- Covers the leads and screws on the floor of a stage light's yoke, between its two arms. It is in plain view.
- Datum z = 0: underside of the yoke's floor plate, on the pan axis; x runs toward the arms.
- Four posts with M4 threads at (±43.5, ±26), tops at z = 8.
- Leads below, with the ties round them, reach z = 7.9.
- Arms: 86.9 wide at z = 0 along their inner faces, and narrowing upward and outward; their inner faces start at x = ±72.2 and lean out 0.51 mm per mm of height. An edging strip, 17 wide, stands 0.6 proud of each.
- The base's deck, 100 mm in radius, lies at z = −2.5 and stays still while the cover turns.
- The head passes at z = 13.2 on the centre line, 32 mm before and behind the middle. Over the posts, whose pan-head screws reach z = 13.6, it stays above z = 20.
- Fingers may press it with 30 N. Indoors.
- 2,000 a year.

The cover has to be thin, because it lies between tied leads at z = 7.9 and a head that passes at 13.2. I mould it in ABS with a 2.5 mm wall: inside at z = 8, resting on the posts, and outside at 10.5. That leaves 2.7 mm under the head.

Only the middle and a band from arm to arm have this height. Elsewhere the cover slopes down to a low lip before and behind, which runs out to 98 mm radius, 2 mm inside the deck's edge. The rim ends at z = 0, so it turns 2.5 mm above the deck. Beside the arms the band's slopes thicken from 2.7 to 4 mm toward their foot, where a sink mark may show. The inside of the foot should move 1.6 mm outward before the mould is cut, which keeps the slopes at 2.7 mm.

Notches let the arms through with a small gap, and a narrower step in each clears the edging strip. The notches' sides lean 5°, so the two mould halves close on each other there without rubbing, and the mould needs no slides.

Radial grooves in the lips, four raised bars and a shallow round recess in the middle mark the surface. Four 4.5 mm holes take the screws.

CAD program (FreeCAD, mm):

```python
"""Floor cover. It is drawn in its place in the light: z = 109.5 here is the brief's z = 0."""

import math
import FreeCAD as App
import Part
from FreeCAD import Vector

WALL = 2.5
BLEND = 1.2
SHUT_OFF = 5                    # lean of the faces on which a mould's halves close
SEAM = 0.3                      # gap between two shells
BEAD_R = 0.6
EAR_X = 126.5
YOKE_Z, YOKE_R = 109.5, 98
FLOOR_Z = 120
ARM_X, KNEE_Z, KNEE_ANGLE = 99, 162, 63                # inner face of the arms
FLOOR_HALF, FLOOR_DISC_R, LIP_R, LIP_Z = 43.5, 67, 75, 114
FLOOR_SCREW, DIMPLE_D = (43.5, 26), 28
LIP_GROOVES, LIP_GROOVE_STEP = 10, 10.5
EDGING_T, EDGING_LIP = 0.6, 1.5                        # the edging strip round the leads' opening in each arm
HARNESS_HALF = 7


def tan(angle):
    return math.tan(math.radians(angle))


def four(x, y):
    return [(x, y), (-x, y), (-x, -y), (x, -y)]


def both(points):
    """A half outline (x >= 0, from the bottom up) and its mirror image."""
    return [*points, *((-x, y) for x, y in reversed(points) if x)]


def outline(points):
    """A closed polygon through 3D points."""
    return Part.makePolygon([*points, points[0]])


def turned(profile):
    """A profile of (radius, height) revolved about Z."""
    face = Part.Face(outline([Vector(r, 0, z) for r, z in profile]))
    return face.revolve(Vector(0, 0, 0), Vector(0, 0, 1), 360)


def along_x(profile, half):
    """A profile of (y, z) extruded from -half to half along X."""
    face = Part.Face(outline([Vector(-half, y, z) for y, z in profile]))
    return face.extrude(Vector(2 * half, 0, 0))


def arm_x(z):
    """The inner face of an arm at that height."""
    return ARM_X - max(KNEE_Z - z, 0) / tan(KNEE_ANGLE)


def between_arms(grow=0):
    """The room between the two arms."""
    profile = both([(arm_x(60) + grow, 60), (ARM_X + grow, KNEE_Z), (ARM_X + grow, 340)])
    face = Part.Face(outline([Vector(x, -150, z) for x, z in profile]))
    return face.extrude(Vector(0, 300, 0))


def floor_body(inset=0):
    """The yoke's floor: a band between the arms, a round middle and a lip in front and behind."""
    low, top = YOKE_Z - (1 if inset else 0), FLOOR_Z - inset
    inner = [(0, low), (0, top), (FLOOR_DISC_R - 0.35 * inset, top), (LIP_R - 0.35 * inset, LIP_Z - inset)]
    if inset:
        body = turned([*inner, (YOKE_R - 0.2 - inset, LIP_Z - inset), (YOKE_R - inset, low)])
    else:                                                     # rolled rim
        points = [(YOKE_R - 0.1, LIP_Z - 1), (YOKE_R, low), *inner, (YOKE_R - 5, LIP_Z)]
        points = [Vector(r, 0, z) for r, z in points]
        rim = Part.Arc(points[-1], Vector(YOKE_R - 2, 0, LIP_Z + 1), points[0]).toShape()
        face = Part.Face(Part.Wire([*Part.makePolygon(points).Edges, rim]))
        body = face.revolve(Vector(0, 0, 0), Vector(0, 0, 1), 360)

    # the band, with a slope along each edge
    edge = [(FLOOR_HALF + 7 - 1.3 * inset, LIP_Z - 0.5 - inset), (FLOOR_HALF + 2 - 0.6 * inset, top)]
    band = along_x(both([(edge[0][0], LIP_Z - 2 - inset), *edge]), YOKE_R)
    band = band.common(turned([(0, LIP_Z - 6), (YOKE_R - 1 - inset, LIP_Z - 6), (YOKE_R - 1.2 - inset, LIP_Z + 1 - inset), (YOKE_R - 7 - inset, top + 1), (0, top + 1)]))
    body = body.fuse(band).removeSplitter()

    if not inset:                                             # both edges of the slope round the middle
        edges = [e for e in body.Edges if isinstance(e.Curve, Part.Circle) and round(e.Curve.Radius) in (FLOOR_DISC_R, LIP_R)]
        body = body.makeFillet(2 * BLEND, edges)
    return body


def arm_notches():
    """Their sides lean in, as the arms do."""
    notches = []
    for half, level, room in ((FLOOR_HALF, YOKE_Z, 0), (HARNESS_HALF + EDGING_LIP, FLOOR_Z, EDGING_T)):      # the arms; their edging strips
        profile = both([(half + SEAM + (level - z) * tan(SHUT_OFF), z) for z in (YOKE_Z - 1, FLOOR_Z + 1)])
        notches.append(along_x(profile, EAR_X).cut(between_arms(-SEAM - room)))
    return notches[0].fuse(notches[1]).removeSplitter()


def bar(x, y):
    """A bar with sloping sides and a rounded top."""
    wires = []
    for z, inset in ((FLOOR_Z - 1, 0), (FLOOR_Z + 1, 2 * tan(20))):
        wires.append(outline([Vector(x + dx, y + dy, z) for dx, dy in four(14 - inset, 2.3 - inset)]))
    solid = Part.makeLoft(wires, True, True)
    return solid.makeFillet(BEAD_R, [e for e in solid.Edges if e.CenterOfMass.z > FLOOR_Z + 0.9])


cover = floor_body()
cover = cover.fuse([bar(x, y) for x, y in four(66, FLOOR_HALF + 0.5)]).removeSplitter()     # bars
cover = cover.cut(floor_body(WALL))
cover = cover.cut(arm_notches())

grooves = []                                                  # radial grooves in the lips
for middle in (90, 270):
    for i in range(LIP_GROOVES):
        angle = middle + (i - (LIP_GROOVES - 1) / 2) * LIP_GROOVE_STEP
        groove = Part.makeBox(15, 2, 0.9, Vector(84 - 7.5, -1, LIP_Z - 0.8))
        grooves.append(groove.rotated(Vector(0, 0, 0), Vector(0, 0, 1), angle))
cover = cover.cut(grooves)

holes = [Part.makeCylinder(DIMPLE_D / 2, 0.7, Vector(0, 0, FLOOR_Z - 0.7))]
for x, y in four(*FLOOR_SCREW):
    holes.append(Part.makeCylinder(2.25, WALL + 1, Vector(x, y, FLOOR_Z - WALL - 1)))
cover = cover.cut(holes)

result = cover.removeSplitter()
Part.show(result)
```
